This part carries the brush of a cable-entry panel and bridges an opening in a cabinet's skin. Datum: centre of its front face.

- Opening 137 × 46 mm. Room on the skin 190 × 46 mm, behind it 10 mm. Two M4 screws at ±80 mm, mid-height.
- Strip brush, 136 mm long, bristles 133 mm. Backing 4.9 wide, 5.2 high; its lowest 2 mm tapers in 30° per side. Mouth centre 3.95 mm behind the datum, 15.8 above. Leave 0.5 mm at front and top, 0.2 at rear and taper, as room for fitting. Keep it below 100 °C. A bead of epoxy along its top keeps it from sliding endways.
- Cable entry at least 125 × 28 mm, backing hidden, ends overlapped 1 mm by bristles. Tips hang to 16.4 mm below the datum and must swing through.
- Loads: 100 N spread inward; 50 N down on the brush; 50 N down on the entry's lower edge.
- At most 60 g, dark, indoors. 10,000 a year.

Only the ends rest on the skin, so the long borders must be stiff yet drop into the opening. I fold both from one blank of 1 mm DC01 steel, 170 × 45 mm once folded; it weighs about 49 g, where 1.5 mm would exceed 60 g.

The lower edge becomes a flange 9 mm deep overall. Under half the spread load it sees about 66 MPa; a flat 6 mm strip would see over 800.

The upper edge wraps the backing. Its 2.6 mm toe follows the 30° taper and narrows the mouth to 4.4 mm, so the brush slides in endways but cannot drop out.

The window is 130 × 31 mm. Its lower edge lies 0.1 mm below the tips, which the coat takes up, and its upper edge hides the toe. Corners of R0.5 spare the punch.

Notches 1.5 mm deep free the folds from the flat ears. The 5.2 mm holes finish near 5.

A progressive die cuts and starts the folds, a mandrel shapes the pocket, and black powder coat comes last, before the brush.

CAD program (CadQuery, mm):

```python
"""Frame."""

from math import cos, radians, sin, tan
import cadquery as cq

LENGTH, HEIGHT, CORNER_R = 170, 45, 4
SHEET = 1
BEND_R = 0.5  # inside radius
WINDOW_L, WINDOW_H, LOWER_BORDER = 130, 31, 6
WINDOW_R = 0.5  # a punch with sharp corners chips
HOLE_D, HOLE_PITCH = 5.2, 160  # the cabinet maker's own pattern; 5 once coated, for two ISO metric M4 screws
FLANGE_L, FLANGE_DEPTH, FLANGE_R = 136, 9, 2
RELIEF_W, RELIEF_DEPTH = 2, 1.5
TOE, LIP_R = 2.6, 1  # the end of the pocket's lip, which hooks under the backing, and its corners
PLAY, BOND = 0.5, 0.2  # room for coat and epoxy round the backing: at face and web, and at lip and toe
BACKING_W = 4.9
BACKING_H = 5.2
KNEE, CRIMP = 2, 30  # the backing's edges turn in this far above its mouth, by this angle
WINDOW_Z = LOWER_BORDER + (WINDOW_H - HEIGHT) / 2
MOUTH_Y, MOUTH_Z = SHEET + PLAY + BACKING_W / 2, HEIGHT / 2 - SHEET - PLAY - BACKING_H
WEB_Z = (HEIGHT - SHEET) / 2
LIP_Y = MOUTH_Y + BACKING_W / 2 + BOND + SHEET / 2
KNEE_Z = MOUTH_Z + KNEE - (BOND + SHEET / 2) * tan(radians(CRIMP / 2))
TOE_Y, TOE_Z = LIP_Y - TOE * sin(radians(CRIMP)), KNEE_Z - TOE * cos(radians(CRIMP))

# Face, with the stiffening flange below and the brush pocket above
miter = SHEET / 2 * tan(radians(CRIMP / 2))
dy, dz = SHEET / 2 * cos(radians(CRIMP)), SHEET / 2 * sin(radians(CRIMP))
outer = [
    (0, -HEIGHT / 2),
    (0, HEIGHT / 2),
    (LIP_Y + SHEET / 2, HEIGHT / 2),
    (LIP_Y + SHEET / 2, KNEE_Z - miter),
]
inner = [
    (LIP_Y - SHEET / 2, KNEE_Z + miter),
    (LIP_Y - SHEET / 2, HEIGHT / 2 - SHEET),
    (SHEET, HEIGHT / 2 - SHEET),
    (SHEET, SHEET - HEIGHT / 2),
]
frame = (
    cq.Workplane("YZ")
    .polyline([
        (FLANGE_DEPTH, -HEIGHT / 2),
        *outer,
        (TOE_Y + dy, TOE_Z - dz),
        (TOE_Y - dy, TOE_Z + dz),
        *inner,
        (FLANGE_DEPTH, SHEET - HEIGHT / 2),
    ])
    .close()
    .extrude(FLANGE_L / 2, both=True)
)
for corners, radius in (outer, BEND_R + SHEET), (inner, BEND_R):
    edges = [frame.edges(cq.selectors.NearestToPointSelector((0, y, z))).val() for y, z in corners]
    frame = frame.newObject(edges).fillet(radius)
for (y, z), radius in ((FLANGE_DEPTH, -WEB_Z), FLANGE_R), ((TOE_Y, TOE_Z), LIP_R):
    edges = [
        frame.edges(cq.selectors.NearestToPointSelector((x, y, z))).val()
        for x in (-FLANGE_L / 2, FLANGE_L / 2)
    ]
    frame = frame.newObject(edges).fillet(radius)

# Ears, with bend reliefs and screw holes
middle = cq.Workplane("XZ").rect(FLANGE_L, HEIGHT).extrude(-SHEET)
reliefs = (
    cq.Workplane("XZ")
    .rarray(FLANGE_L + RELIEF_W, HEIGHT, 2, 2)
    .slot2D(2 * RELIEF_DEPTH, RELIEF_W, 90)
    .extrude(-SHEET)
)
holes = cq.Workplane("XZ").rarray(HOLE_PITCH, 1, 2, 1).circle(HOLE_D / 2).extrude(-SHEET)
ears = (
    cq.Workplane("XZ")
    .rect(LENGTH, HEIGHT)
    .extrude(-SHEET)
    .edges("|Y")
    .fillet(CORNER_R)
    .cut(middle)
    .cut(reliefs)
    .cut(holes)
)

# Cable window
window = (
    cq.Workplane("XZ")
    .center(0, WINDOW_Z)
    .rect(WINDOW_L, WINDOW_H)
    .extrude(-SHEET)
    .edges("|Y")
    .fillet(WINDOW_R)
)

result = frame.union(ears).cut(window)
```
